This is the roof over a racing quadcopter's circuit boards, carried on four standoffs with M3 threads at (±27, ±13.5) mm from its centre, x forward. It carries a 2.4 GHz antenna lying crosswise at x = -7 mm, held by a 3.6 mm cable tie, and offers M3 fixing at 20 x 20 mm for an added video unit; at the rear a printed holder reaches over its edge as far forward as x = -23 mm, within 6 mm of the centre line, and a 1.1 mm antenna lead must pass down there without being unplugged when the roof comes off. It must not screen the antenna, conductive dust is barred from our shop, and 300 are needed a year.

A roof that lies right under an antenna should not conduct, so it is phenolic laminate, 2 mm thick and routed. It carries little load.

The outline is 64 × 37 mm, with rounded corners around the four 3.2 mm standoff holes and a waist of about 30 mm between them.

The rear edge steps in to x = −25 mm in the middle, so the holder's lip overlaps the plate by 2 mm. From there a 6 mm wide notch runs 4 mm further in. It is open to the rear, so the antenna lead slips out sideways once the cable tie is cut and the antenna is off the plate; a closed hole would even then tie the plate to the boards.

Two 4.5 mm holes, at x = −17 and 0.5 mm, pass the cable tie on either side of the antenna. Four 10 × 3.2 mm slots take the 20 × 20 mm pattern with some room to shift the unit. There is also a 2.5 mm hole on the centre line.

The model, in FreeCAD:

```python
"""Top plate."""

import math

import FreeCAD as App
import Part
from FreeCAD import Vector

M3_CLEAR = 3.2
POST_X, POST_Y = 27, 13.5
TOP_T = 2
CORNERS = [(1, 1), (-1, 1), (-1, -1), (1, -1)]  # front left, rear left, rear right, front right
STACK = 20  # the 20 x 20 board pattern
TOP_HALF = [(30, 0, 15), (33, 19.5, 5), (3, 14, 60), (-32, 19, 5), (-32, 8.5, 3.5), (-25, 6.5, 2)]
NOTCH_HALF = [(-25, 3, 1), (-21, 3, 1.5)]  # open to the rear, so that no antenna lead ties the plate to the stack
TOP_SLOT_L, TOP_SLOT_W, TOP_SLOT_X = 10, 3.2, 10.5  # they span the 20 x 20 pattern of a video unit
TOP_HOLE_X, TOP_HOLE_D = 10, 2.5
TIE_REAR, TIE_FRONT, TIE_HOLE = -17, 0.5, 4.5


def four(x, y):
    return [(sx * x, sy * y) for sx, sy in CORNERS]


def both_sides(half):
    """A left half, from front to rear, and its mirror image."""
    return [*half, *[(x, -y, *rest) for x, y, *rest in reversed(half) if y]]


def outline(corners):
    """A face through corners (x, y, radius)."""
    points = [Vector(x, y, 0) for x, y, r in corners]
    arcs = []
    for i, (x, y, r) in enumerate(corners):
        p = points[i]
        to_last = (points[i - 1] - p).normalize()
        to_next = (points[(i + 1) % len(points)] - p).normalize()
        half_angle = to_last.getAngle(to_next) / 2
        setback = r / math.tan(half_angle)
        middle = p + (to_last + to_next).normalize() * (r / math.sin(half_angle) - r)
        arcs.append((p + to_last * setback, middle, p + to_next * setback))
    edges = []
    for i, (start, middle, end) in enumerate(arcs):
        edges.append(Part.Arc(start, middle, end).toShape())
        edges.append(Part.LineSegment(end, arcs[(i + 1) % len(arcs)][0]).toShape())
    return Part.Face(Part.Wire(edges))


def slot(x, y, length, width):
    """A slot along x, centred on (x, y), through the plate."""
    r = width / 2
    h = length / 2 - r
    a, b = Vector(x - h, y - r, 0), Vector(x + h, y - r, 0)
    c, d = Vector(x + h, y + r, 0), Vector(x - h, y + r, 0)
    wire = Part.Wire([
        Part.LineSegment(a, b).toShape(),
        Part.Arc(b, Vector(x + h + r, y, 0), c).toShape(),
        Part.LineSegment(c, d).toShape(),
        Part.Arc(d, Vector(x - h - r, y, 0), a).toShape(),
    ])
    return Part.Face(wire).extrude(Vector(0, 0, TOP_T))


def hole(x, y, diameter):
    return Part.makeCylinder(diameter / 2, TOP_T + 2, Vector(x, y, -1))


plate = outline(both_sides(TOP_HALF + NOTCH_HALF)).extrude(Vector(0, 0, TOP_T))
cuts = [slot(x, y, TOP_SLOT_L, TOP_SLOT_W) for x, y in four(TOP_SLOT_X, STACK / 2)]
cuts += [hole(x, y, M3_CLEAR) for x, y in four(POST_X, POST_Y)]
cuts += [hole(x, 0, TIE_HOLE) for x in (TIE_REAR, TIE_FRONT)]
cuts.append(hole(TOP_HOLE_X, 0, TOP_HOLE_D))

result = plate.cut(cuts)
Part.show(result)
```
